Enclose a 29 W, 120 V valve coil so that it survives hosing (IP65) and slides off its tube for replacement. Volume is 100,000 a year.

Datum: the tube's axis and the valve body's end face; x points outward.

- **Inside:** yoke 41.6 wide, 28.6 high, x = 6 to 44.1; bobbin 33.8 diameter, x = 9.6 to 40.5, with a 13 mm wide ear up to 30.5 above the axis. Two 2.5 mm pins, 28 up and 3.6 to either side, run from x = -13.5 to 12.5.
- **Tube:** 22 mm, with a 30 mm flange to x = 3. A 21.5 x 2 O-ring lies on the flange.
- **Body:** a 4.2 mm hole, 3.5 deep, at y = -17.5, z = -10, takes the coil's torque.
- **Terminal box:** its wall is flush with the body from z = 23 up. A rubber pad round the pins stands 0.8 proud.
- **Nut:** a 35 mm collar clamps at x = 45.5. A cone inside it presses a second 21.5 x 2 O-ring on the tube and on the casing's end.
- **Room:** manifold at z = -22, conduit boss at z = 33, neighbouring valves at 50 mm pitch.

BMC is compression moulded round the finished coil on a mandrel. As a thermoset it doesn't soften with the coil's heat, and it lies directly on the winding above and below, which lets heat out.

The main block is 45 x 32 mm at the body and tapers 0.5° for release. That covers the yoke with about 1.3 mm at the thinnest. The round winding needs more height, so a hump of up to 20.7 mm radius covers it above and below, 1.3 mm clear of the manifold. A raised block, 32 mm above the axis, covers the bobbin's ear by about 1.4 mm and passes 1 mm under the conduit boss.

The coil must seat on the body alone. A 30.4 mm recess, 3.2 mm deep, clears the flange, and the face opposite the terminal box is set back 0.3 mm. The rubber pad is still squeezed by 0.5 mm. The O-ring on the flange gets 1.6 mm for its 2 mm cord, a 20% squeeze. The nut's O-ring seals on the flat end round the bore.

A 4 mm peg, 3 mm long, stops rotation. The bore is 22.2 mm, a slip fit on the tube.

CAD program (CadQuery, mm):

```python
"""Coil casing."""

import cadquery as cq
from math import cos, radians, sin, tan

DRAFT = 0.5
ON = (True, True, False)
BODY_H = 45
AXIS_Z = 22
PEG_AT = (-17.5, -10)
PEG_D = 4
PEG_L = 3
FLANGE_D = 30
FLANGE_T = 3
TUBE_D = 22
COIL_L, COIL_W, COIL_H, COIL_BORE = 45.5, 45, 32, TUBE_D + 0.2
COIL_CORNER, COIL_EDGE, HUMP_BLEND = 4, 0.8, 3
HUMP = [(0, 20.7), (15, 20.5), (COIL_L, 18.4)]  # the same underneath
BLOCK_L, BLOCK_TOP, BLOCK_LEAN = 15.5, 32, 5
BLOCK_FOOT_W, BLOCK_TOP_W = 27.4, 19
PANEL_W, PANEL_H, PANEL_Z, PANEL_DEPTH = 15, 6.5, 26.5, 0.3
FLANGE_ROOM_D, BLOCK_RELIEF = FLANGE_D + 0.4, 0.3  # the coil seats on the body, clear of the core's flange and of the box
COIL_SEAL_D, COIL_SEAL_DEPTH = 26.8, 1.6  # for an S22 O-ring
YOKE_FROM, YOKE_L, YOKE_W, YOKE_H = 6, 38.1, 41.6, 28.6
YOKE_BUILD, YOKE_CORNER, YOKE_SLIT = 3.5, 4.2, 2
BARREL_D, WINDING_D, CHEEK_D, CHEEK_DRAFT = 24.1, 33.1, 33.8, 1.5
FRONT_CHEEK, REAR_CHEEK, YOKE_KEY_L = 2, 1, 2
BOBBIN_PLAY = 0.1  # at each end of the yoke's window
BOBBIN_L = YOKE_L - 2 * (YOKE_BUILD + BOBBIN_PLAY)
BOBBIN_X = YOKE_FROM + (YOKE_L - BOBBIN_L) / 2
PIN_D, PIN_L, PIN_OUT = 2.5, 26, 13.5
PIN_Y, PIN_Z = 3.6, 28
EAR_W, EAR_T, EAR_TOP, PIN_BOSS_D, PIN_BOSS_L = 13, 1, 30.5, 4.6, 2.5
DUCT_W, DUCT_DEPTH, DUCT_TO = 1.2, 0.85, 25  # a duct for each lead runs up the ear, and leaves room to wrap the pin's tail
DUCTS = [(-PIN_Y, BARREL_D / 2), (PIN_Y, WINDING_D / 2 - 1)]  # place, and radius where it begins: the start at the barrel, the finish at the top layer


def turned(*profile):
    """A round piece about X, from its (x, radius) outline."""
    return cq.Workplane("XY").polyline(list(profile)).close().revolve(360, (0, 0, 0), (1, 0, 0))


def rod(d, x0, x1):
    return cq.Workplane("YZ", origin=(x0, 0, 0)).circle(d / 2).extrude(x1 - x0)


def make_yoke():
    """A wound ring; the slit over each bore stops eddy currents round the tube."""
    window = (
        cq.Workplane("XY")
        .box(YOKE_L - 2 * YOKE_BUILD, YOKE_W - 2 * YOKE_BUILD, YOKE_H)
        .edges("|Z")
        .fillet(YOKE_CORNER - YOKE_BUILD)
    )
    slit = cq.Workplane("XY").box(YOKE_L, YOKE_SLIT, YOKE_H, centered=ON).translate((0, 0, COIL_BORE / 2 - 1))
    return (
        cq.Workplane("XY")
        .box(YOKE_L, YOKE_W, YOKE_H)
        .edges("|Z")
        .fillet(YOKE_CORNER)
        .cut(window)
        .cut(slit)
        .cut(rod(COIL_BORE, -YOKE_L, YOKE_L))
    )


def make_winding(d):
    flare, end = (d - BARREL_D) / 2 * tan(radians(CHEEK_DRAFT)), BOBBIN_L - REAR_CHEEK
    return turned((FRONT_CHEEK, BARREL_D / 2), (end, BARREL_D / 2), (end + flare, d / 2), (FRONT_CHEEK - flare, d / 2))


def make_bobbin():
    waist = COIL_BORE / 2 + BOBBIN_L / 2 * tan(radians(DRAFT))
    bobbin = (
        cq.Workplane("XY")
        .box(EAR_T, EAR_W, EAR_TOP, centered=(False, True, False))
        .edges("|X and >Z")
        .fillet(2.4)
        .union(rod(CHEEK_D, 0, BOBBIN_L))
        .cut(make_winding(CHEEK_D))
        .union(cq.Workplane("XY").box(EAR_T + DUCT_DEPTH, EAR_W, DUCT_TO, centered=(False, True, False)))
    )
    foot_w = DUCT_W - 2 * DUCT_TO * tan(radians(DRAFT))
    for y, r in DUCTS:  # they keep the start clear of the turns, and both leads out of the casing's flow
        duct = (
            cq.Workplane("YZ", origin=(EAR_T, y, 0))
            .polyline([
                (-foot_w / 2, 0),
                (foot_w / 2, 0),
                (DUCT_W / 2, DUCT_TO),
                (-DUCT_W / 2, DUCT_TO),
            ])
            .close()
            .extrude(FRONT_CHEEK)
            .cut(rod(2 * r, 0, 2 * FRONT_CHEEK))
        )
        bobbin = bobbin.cut(duct)
    key = (  # key in the yoke's slit
        cq.Workplane("XY")
        .box(YOKE_KEY_L, YOKE_SLIT, (CHEEK_D - BARREL_D) / 2, centered=(False, True, False))
        .translate((-YOKE_KEY_L, 0, BARREL_D / 2))
    )
    bobbin = bobbin.union(key).cut(
        turned((0, 0), (0, waist), (BOBBIN_L / 2, COIL_BORE / 2), (BOBBIN_L, waist), (BOBBIN_L, 0))
    )
    for y in (-PIN_Y, PIN_Y):
        bobbin = bobbin.union(rod(PIN_BOSS_D, -PIN_BOSS_L, 0).translate((0, y, PIN_Z)))
        bobbin = bobbin.cut(rod(PIN_D - 0.02, -PIN_BOSS_L, EAR_T).translate((0, y, PIN_Z)))
    return bobbin


def make_coil_pin():
    return turned((0, 0), (0, PIN_D / 2 - 0.5), (1, PIN_D / 2), (PIN_L, PIN_D / 2), (PIN_L, 0))


def coil_insert():
    """Yoke, wound bobbin, tape against the yoke's legs, pins and taped leads, as they stand in the casing's mould."""
    coil = (
        make_yoke()
        .union(cq.Workplane("XY").box(YOKE_L - YOKE_BUILD, YOKE_W - YOKE_BUILD, 12))
        .translate((YOKE_FROM + YOKE_L / 2, 0, 0))
        .union(rod(WINDING_D, YOKE_FROM + YOKE_BUILD, YOKE_FROM + YOKE_L - YOKE_BUILD))
        .union(rod(BARREL_D, BOBBIN_X - YOKE_KEY_L, BOBBIN_X))
    )
    for x in (BOBBIN_X, BOBBIN_X + BOBBIN_L):
        coil = coil.union(rod(CHEEK_D, x - BOBBIN_PLAY, x + BOBBIN_PLAY))
    for y, _ in DUCTS:
        lead = cq.Workplane("XY").box(EAR_T + DUCT_DEPTH, DUCT_W + 0.2, PIN_Z, centered=(False, True, False))
        coil = coil.union(lead.translate((BOBBIN_X, y, 0)))
    coil = coil.cut(rod(COIL_BORE, 0, COIL_L)).union(make_bobbin().translate((BOBBIN_X, 0, 0)))
    for y in (-PIN_Y, PIN_Y):
        coil = coil.union(make_coil_pin().translate((-PIN_OUT, y, PIN_Z)))
    return coil


def panel_outline(inset):
    return (
        cq.Sketch()
        .push([(0, PANEL_Z - COIL_H / 2)])
        .rect(PANEL_W - 2 * inset, PANEL_H - 2 * inset)
        .reset()
        .vertices()
        .fillet(0.8 - inset)
    )


front = cq.Plane(
    origin=(BLOCK_L, 0, COIL_H / 2),
    xDir=(0, 1, 0),
    normal=(cos(radians(BLOCK_LEAN)), 0, sin(radians(BLOCK_LEAN))),
)
panel = (
    cq.Workplane(front)
    .placeSketch(
        panel_outline(0),
        panel_outline(PANEL_DEPTH * tan(radians(15))).moved(cq.Location(cq.Vector(0, 0, -PANEL_DEPTH))),
    )
    .loft()
)
block = (
    cq.Workplane("YZ")
    .polyline([
        (-BLOCK_FOOT_W / 2, COIL_H / 2 - 1),
        (BLOCK_FOOT_W / 2, COIL_H / 2 - 1),
        (BLOCK_TOP_W / 2, BLOCK_TOP),
        (-BLOCK_TOP_W / 2, BLOCK_TOP),
    ])
    .close()
    .extrude(BLOCK_L + 1, taper=DRAFT)
    .cut(cq.Workplane(front).rect(2 * COIL_W, 2 * COIL_W).extrude(BLOCK_L))
    .edges()
    .filter(lambda e: e.Center().x > 1 and e.Center().z > COIL_H / 2)
    .fillet(1.2)
    .cut(panel)
)

casing = (
    cq.Workplane("YZ")
    .rect(COIL_W, COIL_H)
    .extrude(COIL_L + 1, taper=DRAFT)
    .intersect(rod(2 * COIL_W, 0, COIL_L))
    .faces(">X")
    .edges("<Y or >Y")
    .fillet(COIL_CORNER)
    .union(turned((0, 0), *HUMP, (COIL_L, 0)))
)
# the hump's long edges on the flats
casing = (
    casing.edges()
    .filter(lambda e: 1 < e.Center().x < COIL_L - 1 and 5 < abs(e.Center().y) < COIL_W / 3)
    .fillet(HUMP_BLEND)
)
# the rim
casing = (
    casing.edges()
    .filter(lambda e: e.Center().x > COIL_L - 0.01 or (e.Center().x > 1 and abs(e.Center().y) > 0.4 * COIL_W))
    .filter(lambda e: abs(e.Center().z) > COIL_H / 3)
    .fillet(COIL_EDGE)
)
# the foot of the block
block_solid = block.solids().val()
casing = (
    casing.union(block)
    .edges()
    .filter(lambda e: e.Center().x > 0.5 and 0 < e.Center().z < HUMP[0][1] + 0.5)
    .filter(lambda e: block_solid.isInside(e.positionAt(0.5), 0.01))
    .fillet(COIL_EDGE)
)
casing = (
    casing.cut(
        cq.Workplane("XY")
        .box(2 * BLOCK_RELIEF, COIL_W, BLOCK_TOP, centered=ON)
        .translate((0, 0, BODY_H - AXIS_Z - 0.5))
    )
    .union(turned((0, 0), (0, PEG_D / 2), (-PEG_L, PEG_D / 2 - 0.05), (-PEG_L, 0)).translate((0, *PEG_AT)))
    .cut(rod(FLANGE_ROOM_D, 0, FLANGE_T + 0.2))
    .cut(rod(COIL_SEAL_D, 0, FLANGE_T + COIL_SEAL_DEPTH))
    .cut(rod(COIL_BORE, 0, COIL_L))
    .cut(coil_insert())
)

result = casing
```
